- Covers the back of a server card's circuit board and supports the board at its screws.
- Datum: x from the card's tail, y from its top edge. The board's back lies 2.67 mm above the card's rear limit, which nothing may pass.
- Ten M2 screws enter from behind at x 9, 65, 113, 228, 253 and y 12.2, 93.2. Their heads are 4 mm across and 1.6 mm high.
- A steel plate, 75 × 73 mm at x 150, y 52.7, stands 1.375 mm proud of the board's back. A 0.175 mm insulating film must fit between it and this part.
- A frame surrounds it on three sides, its inner faces at x 1.9, x 265.1 and y 1.9. The board's edge is at y 98.4.
- Handled bare-handed.
- Yearly need: 100,000.

The 2.67 mm has to hold the cover, an air gap and the screw heads. Dimples solve all three in one sheet. Each rises 1.87 mm to meet the board with a flat 5 mm across, and its hollow sinks the screw head 0.27 mm below the surface.

The sheet is aluminium 5052-H32, 0.8 mm thick, which leaves 0.5 mm to the steel plate for the film and some air. It is made in a progressive die, then brushed and anodised black.

The dimples' flanks slope at 45°, yet the metal stretches hard: a line across a dimple grows from 8.7 to 10.3 mm, or by 18%. 5052-H32 takes only about 12% and may tear, so the sheet must change to the soft 5052-O, which takes about 25%, before the die is made. The dimples' feet are 8.7 mm across, and those on the slot side end only 0.8 mm from the plate's edge: the place to watch for bulging in the press. Screw holes are 2.4 mm.

The outline, 262.4 × 96.1 mm, clears the frame by 0.4 mm and ends flush with the board at y 98.4. Its cut edges are brushed to R0.25 for bare hands.

CAD program (FreeCAD, mm):

```python
"""Backplate."""

import FreeCAD as App
import Part
from FreeCAD import Vector

LENGTH = 267
DUCT_Y = 52.7  # midway between the two rows of screws
EDGE_R = 0.25  # brushed onto the cut edges
BOARD_Z = 2.67
BOARD_INSET, BOARD_EDGE = 2.5, 98.4
M2_CLEAR = 2.4
SCREW_X = (9, 65, 113, 228, 253)
SCREW_SPAN = 81
SCREWS = [Vector(x, DUCT_Y + side * SCREW_SPAN / 2, 0) for side in (-1, 1) for x in SCREW_X]
BACK_T = 0.8
DIMPLE_D = 5
DIMPLE_H = BOARD_Z - BACK_T


def is_level(e):
    return abs(e.Vertexes[0].Z - e.Vertexes[-1].Z) < 1e-6


edge = BOARD_INSET - 0.2
plate = Part.makeBox(LENGTH - 2 * edge, BOARD_EDGE - edge, BACK_T, Vector(edge, edge, 0))
plate = plate.makeFillet(2, [e for e in plate.Edges if not is_level(e)])
plate = plate.makeFillet(EDGE_R, [e for e in plate.Edges if is_level(e)])

# dimples that carry the board and hide the screw heads
dimples = [Part.makeCone(DIMPLE_D / 2 + DIMPLE_H, DIMPLE_D / 2, DIMPLE_H, p) for p in SCREWS]
plate = plate.fuse([d.translated(Vector(0, 0, BACK_T)) for d in dimples]).cut(dimples)

holes = [Part.makeCylinder(M2_CLEAR / 2, BOARD_Z, p) for p in SCREWS]
result = plate.cut(holes)
Part.show(result)
```
